- Holds a 5 g motor down in its seat, and must keep pressing although motor and seat vary a little in height.
- Datum: middle of the motor's flat top; x across, y along the motor, z up (mm).
- The flat's edges are at x ±3.3.
- Four M2 screws, pitch 0.4, heads 3.5 across, stand at x ±9.45, y ±2.6. They pull on the frame below, whose rails end at z −5.
- About 12 N on the motor when fitted; 3 N at each screw.
- A gear turns from y 10 on. There is 5 mm of height above the motor.
- The frame is 24.6 wide.
- Indoors at 5 to 40 °C, 2,000 a year.

The clamp has to be a spring, so the strap is flat sheet that the screws bow over the motor's two edges. PVC, 0.8 mm thick, gives useful travel at this short span. It is die-cut flat, 24.6 × 10.4 mm, and needs no forming.

As the ends slope down, each head bears on its inner edge, 4.4 mm outside the motor's edge. One turn past touching bends the strap there by 0.4 mm. With E = 3,000 MPa, I = 10.4 × 0.8³ / 12 = 0.44 mm⁴, a = 4.4 mm and b = 6.6 mm between the edges, that takes 6EI × 0.4 / (a²(2a + 3b)) = 6 N a side, or 12 N on the motor.

The bending stress is 6 × 4.4 / 1.11 = 24 MPa. PVC will relax under that. If half the force remains, it is still over 100 times the motor's weight.

The 2.2 mm holes are drilled about 19 mm apart in the flat strap, so that they stand over the screws once it is bowed.

The part in CadQuery (millimetres):

```python
"""Strap. Cut flat, and drawn as the screws bow it over the can. It is the clamp's spring: 0.4 of bow at the heads gives 12 N on the motor.
The origin is the middle of the bowed strap's underside, 0.11 above the middle of the motor's flat top."""

from math import cos, radians, tan
import cadquery as cq

CHANNEL_INSIDE = 23
WALL = 0.8
STRAP_WIDTH = 10.4
STRAP_CLIP = 1
STRAP_RADIUS, STRAP_SLOPE = 50, 6  # its bow over the can, and the slope of its ends
SCREW_HOLE = 2.2
SCREW_SPACING = 5.2
NUT_FLATS = 4
NUT_PLAY = 0.05  # to the wall, which keeps the nut from turning
CHANNEL_WIDTH = CHANNEL_INSIDE + 2 * WALL
STRAP_END = CHANNEL_WIDTH / 2 - (STRAP_RADIUS + WALL / 2) * radians(STRAP_SLOPE)  # straight beyond the bow
SCREW_X = (CHANNEL_INSIDE - NUT_FLATS) / 2 - NUT_PLAY
STRAP_HOLE = SCREW_X / cos(radians(STRAP_SLOPE)) - (STRAP_RADIUS + WALL / 2) * tan(radians(STRAP_SLOPE))  # along the straight end


def strap_end(way):
    """Where the strap's bow runs out, on its underside; x points along the straight end."""
    return (
        cq.Location((0, 0, -STRAP_RADIUS))
        * cq.Location((0, 0, 0), (0, 1, 0), way * STRAP_SLOPE)
        * cq.Location((0, 0, STRAP_RADIUS), (0, 0, 1), 90 - 90 * way)
    )


def section_point(x, z):
    """A point of the right-hand straight end, in the strap's section."""
    place = (strap_end(1) * cq.Location((x, 0, z))).toTuple()[0]
    return place[0], place[2]


bends = [section_point(0, z) for z in (0, WALL)]
tips = [section_point(STRAP_END, z) for z in (0, WALL)]

strap = (
    cq.Workplane("XZ")
    .moveTo(-bends[0][0], bends[0][1])
    .threePointArc((0, 0), bends[0])
    .lineTo(*tips[0])
    .lineTo(*tips[1])
    .lineTo(*bends[1])
    .threePointArc((0, WALL), (-bends[1][0], bends[1][1]))
    .lineTo(-tips[1][0], tips[1][1])
    .lineTo(-tips[0][0], tips[0][1])
    .close()
    .extrude(STRAP_WIDTH / 2, both=True)
    .faces("<X or >X")
    .edges("not |Y")
    .chamfer(STRAP_CLIP)
)
for way in (-1, 1):
    holes = (
        cq.Workplane(cq.Plane(strap_end(way)))
        .pushPoints([(STRAP_HOLE, -SCREW_SPACING / 2), (STRAP_HOLE, SCREW_SPACING / 2)])
        .circle(SCREW_HOLE / 2)
        .extrude(2 * WALL, both=True)
    )
    strap = strap.cut(holes)

result = strap
```
